To draw liquid in, our syringe pump has to pull the plunger back by its thumb rest. I need the part that hooks the rest to the moving block.

The datum is an M4 thread in the middle of the block's flat top, which takes a hand knob. x runs toward the syringe, y across. The block is 84 mm wide, and its front face lies at x = 12.75 mm, with a 1.2 mm chamfer along its top edge. Thumb rests up to 4 mm thick stand against that face. Their stems' axes lie 2.5 to 18 mm below the top, depending on the syringe, which is lowered in from above.

Below run a 10 mm screw at y = 0 and two 6 mm rods at y = ±30, all 35 mm below the top. A 20 mm stop collar on the front rod has to reach the block itself.

The pull is 70 N. Staff adjust the part by hand many times a day, among spills and 70% ethanol. 1,000 a year, please.

An angle does this: one leg lies on the block under the knob, the other hangs in front of the thumb rest. It is laser-cut from 1.9 mm 304 stainless, bent once and tumbled, since fingers handle it all day.

A 4.4 mm slot under the knob lets the gap open to 5.5 mm. It closes to 2 - 1.2 = 0.8 mm, where the bend's 2 mm inner radius meets the block's chamfer. Any rest 0.8 to 4 mm thick and less than 36 mm wide drops in freely and is then closed up without shims.

The hanging leg is open at the top, 36 mm wide, and narrows at 45° to a 4 mm slot. Stems enter from above, and the slot reaches 22 mm down, 4 mm below the lowest stem's axis.

The opening cuts through the bend and leaves two strips 14 mm wide. With 70 N about 19 mm below them, they bend at 70 × 19 / (2 × 14 × 1.9² / 6) = 79 MPa, which 304 bears; the knob's grip on the slot is to be tested.

The lower edge is cut away 1.5 mm clear of screw and collar, so the collar stops the block and not the plate.

The part in CadQuery (millimetres):

```python
"""Plunger plate. Origin: on the pusher's top, under the knob."""

import math
import cadquery as cq

DECK = 85
GASKET_T = 0.5
SOLE = DECK + GASKET_T
AXIS_H = 12
HOLDER_H = 37
PUSHER_L = 25.5
PUSHER_H = 47
ROD_Y = 30
SCREW_D = 10
V_HALF = 13
BARREL_D = 17
THUMB_T = 1.5
SYRINGE_Z = SOLE + HOLDER_H - V_HALF + BARREL_D / 2 * math.sqrt(2)
PLATE_T, PLATE_R, PLATE_W, PLATE_H, PLATE_OPEN, SLOT_W = 1.9, 2, 64, 30.5, 4, 4.4
COLLAR_D = 20


face, notch = PUSHER_L / 2 + THUMB_T + PLATE_T, SYRINGE_Z - SOLE - PUSHER_H - 7.5
bend = face - PLATE_T - PLATE_R

# The section of a bent sheet
plate = (
    cq.Workplane("XZ")
    .moveTo(face, -PLATE_H)
    .lineTo(face, -PLATE_R)
    .tangentArcPoint((bend, PLATE_T), relative=False)
    .lineTo(-PUSHER_L / 2, PLATE_T)
    .lineTo(-PUSHER_L / 2, 0)
    .lineTo(bend, 0)
    .tangentArcPoint((face - PLATE_T, -PLATE_R), relative=False)
    .lineTo(face - PLATE_T, -PLATE_H)
    .close()
    .extrude(PLATE_W / 2, both=True)
)

openings = (
    cq.Workplane("YZ", origin=(face, 0, 0))  # thumb rests drop in here, and their stems lie in the V
    .polyline([(-18, 5), (-18, notch + 16), (-2, notch), (2, notch), (18, notch + 16), (18, 5)])
    .close()
    .extrude(-9)
    .pushPoints([(0, notch)])
    .slot2D(3 + 4, 4, 90)
    .extrude(-9)
    .pushPoints([(0, AXIS_H - PUSHER_H)])
    .circle(SCREW_D / 2 + 1.5)
    .extrude(-9)
    .pushPoints([(-ROD_Y, AXIS_H - PUSHER_H), (ROD_Y, AXIS_H - PUSHER_H)])  # the collar passes, and stops the pusher itself
    .circle(COLLAR_D / 2 + 1.5)
    .extrude(-9)
)

slot = (
    cq.Workplane("XY")
    .center((THUMB_T - PLATE_OPEN) / 2, 0)
    .slot2D(PLATE_OPEN + THUMB_T + SLOT_W, SLOT_W)
    .extrude(PLATE_T)
)

result = plate.cut(openings).cut(slot)
```
